A short link joins the forearm of an exhibit robot to its fixed hand; two per robot, forty a year.

Datum: its lowest pin, y up toward the elbow. The hand's two palms lie against its front and rear faces and are pinned through it at y = 0 and 8. Above, it slides into a sleeve with an 8.2 mm square bore, from y = 14 to 50, and is pinned there at y = 24 and 40. All the pins run front to rear. They are 4.85 mm friction pins made for pieces 7.8 mm thick, with lips that spring out to 5.4 mm and 5.9 mm collars of which 0.75 mm lies in each piece.

With the forearm level, hand and load bend it by about 0.1 N m at the sleeve's mouth. Indoor use, with knocks from visitors.

All four pins fall on an 8 mm pitch, so a plain pin beam does the job: seven holes, 55.8 mm long over its round ends. It fills the sleeve and ends 1.9 mm above it.

The section is 7.8 mm square. That suits the pins in one direction and leaves 0.2 mm a side in the sleeve in both. Through a hole some 23 mm³ of section modulus remains, so 0.1 N m gives about 4 MPa, which is little for PA12. Powder printing suits forty a year and lets the beam match the printed hand.

The holes are reamed to 4.76 mm, since a printed hole alone would not hold the pins' 0.09 mm of interference evenly. Each has a counterbore of 6.2 x 0.8 mm at both faces for collars and lips, so the palms lie flat against it. Both faces and both ends are alike, and it cannot be fitted the wrong way round.

CAD program (FreeCAD, mm):

```python
"""Wrist beam."""

import FreeCAD as App
import Part
from FreeCAD import Vector

PEG_PITCH = 8
PEG_HOLE = 4.76
BEAM_W = 7.8
BEAM_T = 7.8
PEG_SEAT_D = 6.2
PEG_SEAT = 0.8
WRIST_HOLES = 7


def peg_seats(places):
    """The counterbores at both faces of a beam that is centred on z = 0."""
    return [Part.makeCylinder(PEG_SEAT_D / 2, PEG_SEAT, Vector(x, y, z)) for z in (-BEAM_T / 2, BEAM_T / 2 - PEG_SEAT) for x, y in places]


places = [(0, k * PEG_PITCH) for k in range(WRIST_HOLES)]
r = BEAM_W / 2
length = (WRIST_HOLES - 1) * PEG_PITCH
z = -BEAM_T / 2

outline = Part.Wire([
    Part.LineSegment(Vector(r, 0, z), Vector(r, length, z)).toShape(),
    Part.Arc(Vector(r, length, z), Vector(0, length + r, z), Vector(-r, length, z)).toShape(),
    Part.LineSegment(Vector(-r, length, z), Vector(-r, 0, z)).toShape(),
    Part.Arc(Vector(-r, 0, z), Vector(0, -r, z), Vector(r, 0, z)).toShape(),
])
beam = Part.Face(outline).extrude(Vector(0, 0, BEAM_T))
beam = beam.cut([Part.makeCylinder(PEG_HOLE / 2, BEAM_T, Vector(x, y, z)) for x, y in places])
beam = beam.cut(peg_seats(places))

result = beam
Part.show(result)
```
